- One of two parallel rails under an aircraft, from which payloads hang. 120 a year.
- Payload standard: round rails of 12 mm at 155 mm centres.
- Positions are from the rail's middle. Two clamps at ±45 mm hold it to the aircraft, and two at ±62 mm carry the payload. Each clamp is 7 mm wide, with a slit eye of 12.15 mm.
- The rail slides endways through all four eyes at assembly, and users slide the payload's clamps on and off, one over each end, with the payload unscrewed from them: a whole payload can't pass the clamps at ±45 mm.
- Load: 15 N of payload shared by both rails, and ten times that in a hard landing.
- Outdoors. Weight matters.

The standard fixes the outside at 12 mm, so wall, length and ends are left to choose. In a hard landing each payload clamp pulls with 150 / 4 = 37.5 N, 17 mm outside the nearest support. That is 640 N·mm. A tube with a 1 mm wall has a section modulus of 88 mm³ and sees about 7 MPa. It weighs 14 g, where a solid bar would weigh 46 g.

I make it 150 mm long, so 9.5 mm stand out beyond each outer clamp and the eye is fully filled.

The stock is drawn 6061 tube. The ends are faced in the lathe and get a 0.4 mm chamfer outside, because a sawn edge would catch in an eye with only 0.15 mm of play and scrape it. Anodising protects the surface that payload clamps slide on.

The part in FreeCAD (millimetres):

```python
"""Rail, along X from one end at x = 0; its middle, the brief's datum, is at x = 75."""

import FreeCAD as App
import Part
from FreeCAD import Vector

SMALL_WALL = 1
RAIL_D = 12
RAIL_L = 150
RAIL_CHAMFER = 0.4


def tube(d, wall, length):
    outer = Part.makeCylinder(d / 2, length, Vector(0, 0, 0), Vector(1, 0, 0))
    bore = Part.makeCylinder(d / 2 - wall, length, Vector(0, 0, 0), Vector(1, 0, 0))
    return outer.cut(bore)


rail = tube(RAIL_D, SMALL_WALL, RAIL_L)
rims = [
    e for e in rail.Edges
    if isinstance(e.Curve, Part.Circle) and abs(e.Curve.Radius - RAIL_D / 2) < 1e-6
]

result = rail.makeChamfer(RAIL_CHAMFER, rims)
Part.show(result)
```
